Frame plate of a hand-held rope descender. Datum: lower bolt axis on the plate's front face; x right, y up, z front.

- M8 bolts pass at (0, 0) and (-5.3, 51.5).
- A bobbin 41.5 mm across sits on the front, centred at (0, 43). A slot in its back, 31.3 mm wide and 2 mm deep, fits over the plate's two long edges.
- A guide post has its 6.03 mm spigot at (-16.2, 80.6) and a 12 mm foot.
- A spring leg of 1 mm wire enters at (-5.2, -8.3) from the front and must find its hole blind.
- A 5 mm stop pin meets the left edge when centred at (-18, 9.2).
- A carabiner of 12 mm bar bears down on the plate at about y = -92. A second plate shares it, with its back face at z = 11.9 there.
- Load: 1,125 N down from the carabiner.
- Wet, muddy use; 20,000 a year.

The carabiner should load both plates closely side by side, so the lower end steps forward by 9.2 mm and ends 2.7 mm from the other plate. That step bends the plate. Across the bolt hole the stress is 1,125 x 9.2 / (22.8 x 3² / 6) = 303 MPa, plus 16 MPa of tension. 7075-T6 sheet, 3 mm thick, yields at about 500 MPa.

The plate is blanked and pierced, bent and anodised against the wet. This hard alloy cracks in tight bends, so the inner radii are 25 mm and the ramp slopes at only 11.5 degrees.

The long edges are straight and 31 mm apart, which gives the bobbin's slot 0.3 mm of play and the stop pin a flat edge to meet. The carabiner hole is 16 x 30 mm, with room for the 12 mm bar to turn. The post's hole is 6.0 mm, a press fit. The spring's hole is 1.5 mm, too small to pierce in 3 mm of this alloy without breaking the punch, so it is drilled, and countersunk to 3.2 mm so that it draws the leg in.

CAD program (FreeCAD, mm):

```python
"""Fixed plate."""

from math import asin, atan2, cos, dist, radians, sin, tan

import FreeCAD as App
import Part
from FreeCAD import Vector

T = 3  # the sheet's thickness; its tumbled edges are drawn square
UPPER_BOLT, ROD = (-5.3, 51.5), (-16.2, 80.6)
PLATE_W, PLATE_END = 31, -92  # the lower end is round about PLATE_END
JOGGLE_Y, JOGGLE_H, JOGGLE_ANGLE, BEND_R = -42.3, 9.2, 11.5, 25
JOGGLE_END = JOGGLE_Y - JOGGLE_H / tan(radians(JOGGLE_ANGLE))
EYE_W, EYE_L, EYE_Y = 16, 30, -77  # takes a carabiner of 12 mm bar
BOLT_HOLE = 8.2
FIXED_OUTLINE = [(0, PLATE_END, PLATE_W / 2), (-15.5, 60, 31), (-15.7, 83.3, 7.7), (-15.3, 75, 8), (-25.5, 57.2, -10)]
SPIGOT_D = 6
COIL_R = 9.6
LEG_R = 2
COIL_START = -134
LEG_HOLE, LEG_SINK = 1.5, 3.2  # the plate's hole is countersunk to catch the leg


def arcs(circles):
    """Each circle of an outline with the headings (radians) at which the outline meets and leaves it."""
    headings = [atan2(b[1] - a[1], b[0] - a[0]) + asin((a[2] - b[2]) / dist(a[:2], b[:2]))
                for a, b in zip(circles, circles[1:] + circles[:1])]
    for circle, meet, leave in zip(circles, headings[-1:] + headings, headings):
        yield circle, meet, meet + (leave - meet) % radians(360 if circle[2] > 0 else -360)


def outline(circles):
    """The closed wire of an outline."""
    points = [[Vector(x + r * sin(a), y - r * cos(a), 0) for a in (meet, (meet + leave) / 2, leave)]
              for (x, y, r), meet, leave in arcs(circles)]
    edges = []
    for (start, middle, end), following in zip(points, points[1:] + points[:1]):
        edges.append(Part.Arc(start, middle, end).toShape())
        edges.append(Part.LineSegment(end, following[0]).toShape())
    return Part.Wire(edges)


turn = radians(COIL_START)
REAR_HOLE = (COIL_R * cos(turn) - LEG_R * sin(turn), COIL_R * sin(turn) + LEG_R * cos(turn))

# Joggled sheet, its bends concentric
shift = T / 2 * tan(radians(JOGGLE_ANGLE / 2))
inner = [(JOGGLE_Y + shift, 0), (JOGGLE_END - shift, JOGGLE_H - T)]
outer = [(JOGGLE_Y - shift, -T), (JOGGLE_END + shift, JOGGLE_H)]
profile = [(100, 0), inner[0], outer[1], (-120, JOGGLE_H),
           (-120, JOGGLE_H - T), inner[1], outer[0], (100, -T), (100, 0)]
sheet = Part.Face(Part.makePolygon([Vector(-PLATE_W, y, z) for y, z in profile]))
sheet = sheet.extrude(Vector(2 * PLATE_W, 0, 0))
for bends, radius in ((inner, BEND_R), (outer, BEND_R + T)):
    edges = [edge for edge in sheet.Edges
             if any(edge.CenterOfMass.distanceToPoint(Vector(0, y, z)) < 1e-4 for y, z in bends)]
    sheet = sheet.makeFillet(radius, edges)

plate = Part.Face(outline(FIXED_OUTLINE)).extrude(Vector(0, 0, 40)).translated(Vector(0, 0, -20))
plate = plate.common(sheet)

# Carabiner hole: its upper end lies square to the ramp, its lower end square to the flat
straight = (EYE_L - EYE_W) / 2
rise = (JOGGLE_Y - EYE_Y - straight) * tan(radians(JOGGLE_ANGLE)) - T / 2
for end, tilt in ((1, JOGGLE_ANGLE), (-1, 0)):
    slot = outline([(0, 0, EYE_W / 2), (0, -end * straight, EYE_W / 2)])
    eye = Part.Face(slot).extrude(Vector(0, 0, 20))
    eye.translate(Vector(0, 0, -10))
    eye.rotate(Vector(0, 0, 0), Vector(1, 0, 0), -tilt)
    eye.translate(Vector(0, EYE_Y + end * straight, rise))
    plate = plate.cut(eye)

for (x, y), diameter in (((0, 0), BOLT_HOLE), (UPPER_BOLT, BOLT_HOLE), (ROD, SPIGOT_D), (REAR_HOLE, LEG_HOLE)):
    plate = plate.cut(Part.makeCylinder(diameter / 2, T, Vector(x, y, -T)))
sink = Part.makeCone(LEG_SINK / 2, 0, LEG_SINK / 2, Vector(*REAR_HOLE, 0), Vector(0, 0, -1))

result = plate.cut(sink).removeSplitter()
Part.show(result)
```
